A magnet ring has to be carried on a thruster's shaft, running in oil at 3,000 rpm with 2.2 N m, 2.8 at most. From the end face of the main bearing, whose inner ring is 17.1 mm across, the 10 mm shaft runs back with a 3 mm key, 16 mm long, centred at 24 mm, its top 6.2 mm from the axis; the magnet ring, 40 mm in bore and 49.8 outside, must lie from 9 to 49 mm, where an M10 nut clamps the stack. The bearing's fixed housing reaches 4 mm back from that face, and the ring turns 0.6 mm inside its stator; six go into each vehicle, 180 a year.

With a gap of 0.6 mm, the ring has to run true, so its 39.95 mm seat and the 10.03 mm bore are turned in one chucking. The 0.05 mm left on the seat's diameter is for adhesive.

A flange 44 mm across stops the ring 9 mm from the bearing. It is smaller than the ring, so it passes through the stator too. Ahead of it a neck, 16 mm across and 6 mm long, touches only the bearing's inner ring and keeps the flange 2 mm off the fixed housing.

The keyway is broached right through. At 2.8 N m the key presses with 560 N at the shaft's surface, on 13 × 1.2 mm: 36 MPa, which 6061-T6 bears easily. Aluminium also keeps the spinning mass low.

CAD program (OpenSCAD, mm):

```openscad
// Rotor hub; the main bearing's end face lies at z = -56, and the shaft runs back from it toward -z.

$fn = 96;

C03 = 0.3;
C05 = 0.5;
BOND = 0.05;
STATOR_L = 36;
STATOR_Z = -103;
ROTOR_BORE = 40;
ROTOR_OVER = 2;
MAIN_BEARING_Z = -56;
HUB_SEAT_D = 10;
KEY_W = 3;
HUB_KEYWAY = 6.4;
HUB_NECK_D = 16;
HUB_NECK_L = 6;
HUB_FLANGE_D = 44;

ROTOR_Z = STATOR_Z - ROTOR_OVER;
ROTOR_L = STATOR_L + 2 * ROTOR_OVER;
HUB_BORE = HUB_SEAT_D + 0.03;

seat = (ROTOR_BORE - BOND) / 2;
flange_z = ROTOR_Z + ROTOR_L;
neck_z = MAIN_BEARING_Z - HUB_NECK_L;
eps = 0.01;

// The outline of the turned piece, as (radius, z) corners.
module half_section() {
    polygon([
        [HUB_BORE / 2, ROTOR_Z],
        [seat - C05, ROTOR_Z],
        [seat, ROTOR_Z + C05],
        [seat, flange_z],
        [HUB_FLANGE_D / 2, flange_z],
        [HUB_FLANGE_D / 2, neck_z - C05],
        [HUB_FLANGE_D / 2 - C05, neck_z],
        [HUB_NECK_D / 2, neck_z],
        [HUB_NECK_D / 2, MAIN_BEARING_Z],
        [HUB_BORE / 2 + C03, MAIN_BEARING_Z],
        [HUB_BORE / 2, MAIN_BEARING_Z - C03]
    ]);
}

module keyway() {
    translate([0, -KEY_W / 2, ROTOR_Z - eps])
        cube([HUB_KEYWAY, KEY_W, MAIN_BEARING_Z - ROTOR_Z + 2 * eps]);
}

module hub() {
    difference() {
        rotate_extrude() half_section();
        keyway();
    }
}

hub();
```
